Please design the piston for a 63 mm pneumatic cylinder at up to 1.0 MPa. All positions are from its rear face, which lands on the barrel's flat floor. That floor is open in the middle, 29.5 mm across, where the air comes in.

- Rod neck: 12.94 mm. A 20 mm round nut clamps the piston from behind with 12.5 kN; its face lies at 7 mm.
- In front, a flat disc 52 mm across bears on the piston at 19.2 mm. A 13 x 1.5 O-ring seals the neck there.
- Ring magnet: 61 x 38 x 7 mm, brittle, from 12 to 19 mm, bonded on. It must not carry the clamping force.
- Split wear ring: 4.9 mm wide, 2 mm thick, side load 1,820 N.
- Piston seal: 63 x 54 x 3 mm.

It must start promptly from the floor. We build 4,000 a year.

6061-T6 is light, non-magnetic and strong enough for the clamp, and turning keeps bore and grooves true to each other.

The clamping force passes through a 37.8 mm hub, which stands 0.2 mm ahead of the magnet. The magnet slips over it with 0.2 mm of play on the diameter. A recess 15.4 mm across and 2.1 mm deep in the hub's face holds the O-ring.

The body is 62 mm across, so the wear ring touches the bore first. That ring's groove is 5 mm wide and lies at the rear, and the seal's 4 mm groove follows after a 1 mm land.

The nut sits in a 20.2 mm socket. Round it the rear face is hollowed by 0.6 mm out to 54 mm. Air then acts at once on 2,290 of the 3,117 mm². A flat face would offer it only the opening in the floor.

CAD program (build123d, mm):

```python
"""Piston. z runs forward along its axis, and the rear face lies at z = 25: take 25 off for the brief's positions."""

from build123d import *

BORE = 63
LEAD_IN = 0.5
FLOOR_Z = 25
SOCKET_D = 20.2
NECK_D, NUT_FACE_Z = 13, 32
PISTON_D, PISTON_HOLLOW_D, PISTON_HOLLOW = 62, 54, 0.6
WEAR_RING_Z = 26
WEAR_RING_W = 5
WEAR_GROOVE_D = 58.9
SEAL_GROOVE_Z, SEAL_GROOVE_W, SEAL_GROOVE_D = 32, 4, 54
MAGNET_Z = 37
MAGNET_L = 7
MAGNET_BORE = 38
MAGNET_PLAY = 0.2  # the nut's load passes through the hub, and spares the brittle magnet
HOLDER_Z = MAGNET_Z + MAGNET_L + MAGNET_PLAY
NECK_SEAL_D = 15.4
NECK_SEAL_L = 2.1


def half_section(*corners):
    """The half section of a round piece, from (diameter, z) corners."""
    with BuildSketch(Plane.XZ) as section:
        Polygon(*[(d / 2, z) for d, z in corners], align=None)
    return section.sketch


def groove_section(root, outside, z, width):
    return half_section((root, z), (outside, z), (outside, z + width), (root, z + width))


PISTON_OUTSIDE = [
    (MAGNET_BORE - 1.2, HOLDER_Z), (MAGNET_BORE - MAGNET_PLAY, HOLDER_Z - LEAD_IN), (MAGNET_BORE - MAGNET_PLAY, MAGNET_Z),
    (PISTON_D - 0.6, MAGNET_Z), (PISTON_D, MAGNET_Z - 0.3)]
PISTON_FRONT = [(NECK_SEAL_D + 0.6, HOLDER_Z), (NECK_SEAL_D, HOLDER_Z - 0.3), (NECK_SEAL_D, HOLDER_Z - NECK_SEAL_L), (NECK_D, HOLDER_Z - NECK_SEAL_L)]
PISTON_BACK = [
    (PISTON_HOLLOW_D, FLOOR_Z), (PISTON_HOLLOW_D - 2 * PISTON_HOLLOW, FLOOR_Z + PISTON_HOLLOW),
    (SOCKET_D + 2 * LEAD_IN, FLOOR_Z + PISTON_HOLLOW), (SOCKET_D, FLOOR_Z + PISTON_HOLLOW + LEAD_IN),
    (SOCKET_D, NUT_FACE_Z), (NECK_D, NUT_FACE_Z)]
PISTON_GROOVES = [(WEAR_GROOVE_D, WEAR_RING_Z, WEAR_RING_W), (SEAL_GROOVE_D, SEAL_GROOVE_Z, SEAL_GROOVE_W)]

with BuildPart() as piston:
    revolve(half_section(
        *PISTON_BACK[::-1], (PISTON_D - 0.6, FLOOR_Z), (PISTON_D, FLOOR_Z + 0.3), *PISTON_OUTSIDE[::-1], *PISTON_FRONT), Axis.Z)
    for d, z, width in PISTON_GROOVES:
        revolve(groove_section(d, BORE, z, width), Axis.Z, mode=Mode.SUBTRACT)

result = piston.part
```
